Between the moving stem of a vacuum interrupter and the pull rod that drives it sits a pot of disc springs; the piston passes their 3100 N to the stem on closing, and is caught by the pot's screwed cap and pulled down on opening, 10,000 times. With the stem's lower face as datum and the contacts open, the cap lies 16 to 20 mm below and has an 18 mm hole, the springs (31.5 mm outside, 16.3 mm inside) fill the space from 26 to 62 mm below in a 32.2 mm bore, and a 16 mm hole goes on from there to 74 mm. The stem has an M12 thread 23 mm deep and must be joined without play, the pot rises a further 3.8 mm once the contacts touch, and yearly need is 4,500.

One turned piece does three jobs here: it guides the springs, takes their force and pulls the stem back.

- **Flange, 32 mm across and 6 mm thick.** It covers the discs and slides in the pot's bore. On opening, the cap catches it on a ledge 7 mm wide.
- **Guide pin, 15.9 mm.** It keeps the discs in line and enters the hole below them by 6 mm. Another 6 mm stays free under its end, more than the 3.8 mm that the pot rises.
- **Neck, 17.9 mm.** It runs in the cap's hole, and its shoulder is screwed tight against the stem, so no blow has to take up play in the thread.
- **Two flats, 15 mm apart.** A spanner holds them. They reach 10 mm down from the stem, and the cap never comes closer than 12 mm.

The thread's 9.6 mm relief is the weakest section. A jerk as large as the spring force would give 3100/72 = 43 MPa. I choose 42CrMo4 because these blows are repeated.

The model, in build123d:

```python
"""Piston, upright as fitted: z runs upward, and the stem's lower face lies at z = 304."""

from build123d import *

SIDES = (-1, 1)
PLAY = 0.05
STEM_BOTTOM = 304
POT_FLOOR = 242
POT_TOP = 284
STACK_H = 36
PISTON_FLATS = 15
PISTON_FLAT_L = 10
RELIEF_D, RELIEF_L = 9.6, 3  # of the M12 threads


def outline(*corners):
    """A polygon; a third number rounds that corner."""
    with BuildSketch() as sketch:
        Polygon(*[c[:2] for c in corners], align=None)
        for c in corners:
            if len(c) == 3:
                fillet(sketch.vertices().sort_by_distance((c[0], c[1], 0))[0], c[2])
    return sketch.sketch


def oblong(u0, u1, v0, v1, radius=None):
    return outline(*[c + (radius,) * bool(radius) for c in ((u0, v0), (u1, v0), (u1, v1), (u0, v1))])


def half(*corners):
    """Half the section (radius, z) of a round piece."""
    return Plane.XZ * outline(*corners)


def side_on(x):
    """Sketch plane (y, z); it extrudes toward +x."""
    return Plane.YZ.offset(x)


def turned(*corners):
    with BuildPart() as piece:
        revolve(half(*corners), Axis.Z)
    return piece.part


def stud_end(shoulder, tip):
    """Corners of an M12 stud, from its relief to the axis."""
    r = RELIEF_D / 2
    return [(r, shoulder), (r, shoulder + RELIEF_L), (6, shoulder + RELIEF_L), (6, tip - 1.2), (r, tip), (0, tip)]


def piston_blank():
    pin, neck, seat = 8 - PLAY, 9 - PLAY, POT_FLOOR + STACK_H
    return turned((0, POT_FLOOR - 6), (pin, POT_FLOOR - 6, 1), (pin, seat), (16, seat), (16, POT_TOP), (neck, POT_TOP), (neck, STEM_BOTTOM), *stud_end(STEM_BOTTOM, STEM_BOTTOM + 21))


blank = piston_blank()
across_flats = PISTON_FLATS
z = STEM_BOTTOM - PISTON_FLAT_L
length = PISTON_FLAT_L

with BuildPart() as piece:
    add(blank)
    for s in SIDES:
        extrude(side_on(s * across_flats / 2) * oblong(-across_flats, across_flats, z, z + length), s * across_flats, mode=Mode.SUBTRACT)

result = piece.part
```
